Three wooden crank blocks in a desk automaton straddle a 2 mm crank pin with an open fork, and each fork must be closed so that the crank can also pull its block down. From the crank pin's axis, the fork's slot is 2.4 mm wide, 9 mm long along the pin and open at 4.5 mm below; a 0.95 mm hole crosses both legs 2.8 mm below the axis, for a 1 mm brass pin that a repairer can pull out again. Allow 5 N of pull if someone holds the figure. That makes 1,200 pieces a year.

The piece is a small plug that fills the fork beneath the crank pin. Beech is sawn to a strip of 2.3 × 3.3 mm and cut to 9 mm, so the only other work is one drilled hole.

At 2.3 mm wide it slips into the 2.4 mm slot by hand. Its height of 3.3 mm ends flush with the fork below and leaves 0.2 mm under the crank pin, so it closes the bearing without pinching it.

The cross hole is 0.9 mm for a 1 mm pin. The grip is put mainly here, since the holes in the legs are easier. The hole sits 1.7 mm above the lower face, near mid height, with over 1.1 mm of wood above and below. The grain runs along the 9 mm, across the pin, so the pull does not meet end grain.

CAD program (CadQuery, mm):

```python
"""Keeper. z = 0 is its lower face, 4.5 mm below the crank pin's axis; KEEPER_PIN_Z counts from that axis."""

import cadquery as cq

BLOCK_T = 9
BLOCK_DOWN = 4.5
BLOCK_SLOT = 2.4
KEEPER_W, KEEPER_H = 2.3, BLOCK_DOWN - BLOCK_SLOT / 2
KEEPER_PIN_D = 1
KEEPER_PIN_Z = -2.8
PIN_GRIP = 0.1  # the brass pin is pushed dry into a hole so much smaller here, and pulls out by its head

keeper = cq.Workplane("XY").box(BLOCK_T, KEEPER_W, KEEPER_H, centered=(True, True, False))
pin_hole = (
    cq.Workplane("XZ")
    .center(0, BLOCK_DOWN + KEEPER_PIN_Z)
    .circle((KEEPER_PIN_D - PIN_GRIP) / 2)
    .extrude(KEEPER_W, both=True)
)

result = keeper.cut(pin_hole)
```
